Lead note for the lower housing of a robot arm's joint, 1200 a year. It holds the output bearing and the fixed ring of a strain wave reducer in line. Heights are from the bearing's lower face.

- Bearing: outer ring 41 across, from 0 to 8. A clamp ring presses it from below.
- Output hub: 31 across, turns inside up to 10.
- Reducer cup: 27.7 across, from 10 to 32; it flexes as it works.
- Reducer's fixed ring: 40 across, 5 thick, lower face at 27.2, six holes for M2.5 on a circle of 35.
- Motor housing: sits on top at 36.5, with a 40 spigot 1.5 long. Like the clamp ring it must be drawn to you lengthways.

The link's seat round the joint takes 52 across. Peak torque is 11 N m; the arm tilts the bearing with 20 N m.

Bearing, fixed ring and motor must share one axis, so this is a turned part with all its seats bored about that axis. Aluminium keeps the arm light.

From below, the bores are 41 for the bearing, 35 over the hub, 30 round the cup and 40.02 for the fixed ring and the motor's spigot. The 35 bore leaves a ledge 3 wide above the bearing, and the 30 bore leaves the flexing cup 1.1 all round.

The lower face starts at 0.1, so the bearing stands 0.1 proud and the clamp squeezes the ring itself.

Six 3.4 holes run the full length for long M3 screws, which draw clamp, housing and motor together. On a circle of 46.5 they lie in the middle of the wall between 41 and 52, with 1.05 left on each side.

Six blind M2.5 threads hold the fixed ring. At the peak each sees 11 / (6 × 0.0175) = 105 N.

The model, in CadQuery:

```python
"""Gear housing."""

import math
import cadquery as cq


def polar(r, count, start=0):
    return [(r * math.cos(math.radians(start + 360 * k / count)), r * math.sin(math.radians(start + 360 * k / count))) for k in range(count)]


PITCH = {2: 0.4, 2.5: 0.45, 3: 0.5, 4: 0.7, 5: 0.8, 6: 1}
CLEAR = {2: 2.4, 2.5: 2.9, 3: 3.4, 4: 4.5, 5: 5.5}
LEAD_IN = 0.4  # chamfer of seats and spigots
NIP = 0.1  # a bearing's ring stands this far proud of its seat, so that the screws squeeze it
JOINT_D, TIE_HOLES = 52, polar(23.25, 6, 30)
ROLLER_BEARING = (25, 41, 8)
SHOULDER_BORE = 35
OUTPUT_Z = (-3, 10)
CUP_ROOM = 30
SPLINE_D = 40
SPLINE_Z = 27.2
SPLINE_HOLES = polar(17.5, 6)
SPLIT_Z = 36.5


def turned(profile):
    """A round body about z from its half section: corners (diameter, z)."""
    return (
        cq.Workplane("XZ")
        .polyline([(d / 2, z) for d, z in profile])
        .close()
        .revolve(360, (0, 0, 0), (0, 1, 0))
    )


def drilled_depth(m, depth):
    """How deep the core drill's full diameter goes under a blind thread."""
    return depth + 3 * PITCH[m]


def tapped(m, depth):
    """A blind thread that goes down from the origin, with its core hole and the drill's point."""
    core, deep = m - PITCH[m], drilled_depth(m, depth)
    return turned([(0, 0), (m, 0), (m, -depth), (core, -depth), (core, -deep), (0, -deep - 0.3 * core)])


ROLLER_T = ROLLER_BEARING[2]
SPLINE_BORE = SPLINE_D + 0.02
GEAR_HOUSING = [
    # outside, upwards
    (JOINT_D - 2 * LEAD_IN, NIP),
    (JOINT_D, NIP + LEAD_IN),
    (JOINT_D, SPLIT_Z - LEAD_IN),
    (JOINT_D - 2 * LEAD_IN, SPLIT_Z),
    # inside, downwards
    (SPLINE_BORE + 2 * LEAD_IN, SPLIT_Z),
    (SPLINE_BORE, SPLIT_Z - LEAD_IN),
    (SPLINE_BORE, SPLINE_Z),
    (CUP_ROOM, SPLINE_Z),
    (CUP_ROOM, OUTPUT_Z[1] + 1),
    (SHOULDER_BORE, OUTPUT_Z[1] + 1),
    (SHOULDER_BORE, ROLLER_T),
    (ROLLER_BEARING[1], ROLLER_T),
    (ROLLER_BEARING[1], NIP + LEAD_IN),
    (ROLLER_BEARING[1] + 2 * LEAD_IN, NIP),
]
SPLINE_DEPTH = 6.5

housing = turned(GEAR_HOUSING)
housing = housing.cut(
    cq.Workplane("XY").pushPoints(TIE_HOLES).circle(CLEAR[3] / 2).extrude(SPLIT_Z + 1)
)
spline_hole = tapped(2.5, SPLINE_DEPTH)
for x, y in SPLINE_HOLES:
    housing = housing.cut(spline_hole.translate((x, y, SPLINE_Z)))

result = housing
```
